- Carries the fixed axle on which both forelegs of an animatronic spider swing.
- Datum: middle plane of a 20 mm steel chassis plate. The piece sits for good in a 34.4 mm hole there, square to the plate.
- Axle: 20 mm nominal, straight, slid in from one side. It must neither turn nor creep, yet come out for service.
- A leg's bearing flange faces each end, 44.5 mm from the datum, and needs 0.25 mm of play.
- Load: about 230 N m of bending at either face of the plate, when someone leans on a foot.
- Outdoors; 20 a year.

The bearing flanges fix the length: 44.25 mm each way, 88.5 mm in all. The hole fixes the outside at 34 mm, leaving 0.2 mm a side for the weld.

Round the 20 mm bore that leaves a 7 mm wall. Its section modulus is about 3,400 mm³, so 230 N m gives 68 MPa, low for S355 beside a weld. The wall also holds a useful length of thread for two M6 set screws, 32 mm either side of the middle. They lock the axle and let it go again, and sit well clear of the plate.

It is turned from bar. The bore is reamed right through only after welding, because the seam round the middle pulls it out of true, and a straight axle would then jam. Small chamfers break the ends.

The model, in OpenSCAD:

```openscad
// Axle sleeve.

$fn = 96;

SIDES = [-1, 1];
LEAD_IN = 0.5;
BEAM = 30;
SHAFT_D = 20;
AXLE_SCREW_Y = 32;
AXLE_SCREW_D = 6;
END_PLAY = 0.25;
AXLE_SLEEVE_D = 34;
SEAT_LONG = 14;
HUB_BUSH_FLANGE = 1.5;
CRANK_THICK = 20;
CRANK_OUT = 25;  // from the foreleg motor's face to its shaft's shoulder
FORE_FACE = BEAM / 2 + CRANK_OUT + CRANK_THICK;

HUB_START = FORE_FACE - SEAT_LONG;
AXLE_SLEEVE_HALF = HUB_START - HUB_BUSH_FLANGE - END_PLAY;

eps = 0.01;

// Chamfered tube, its bore with a lead-in at the top
module tube() {
    r = AXLE_SLEEVE_D / 2;
    bore = SHAFT_D / 2;
    half = AXLE_SLEEVE_HALF;
    rotate_extrude()
        polygon([
            [bore, -half],
            [r - LEAD_IN, -half],
            [r, -half + LEAD_IN],
            [r, half - LEAD_IN],
            [r - LEAD_IN, half],
            [bore + LEAD_IN, half],
            [bore, half - LEAD_IN]
        ]);
}

// Tapped hole through the +y wall, into the bore
module screw_hole() {
    translate([0, AXLE_SLEEVE_D / 2 + eps, 0])
        rotate([90, 0, 0])
            cylinder(d = AXLE_SCREW_D, h = (AXLE_SLEEVE_D - SHAFT_D) / 2 + 2 + eps);
}

module sleeve() {
    difference() {
        tube();
        for (side = SIDES)
            translate([0, 0, side * AXLE_SCREW_Y])
                screw_hole();
    }
}

sleeve();
```
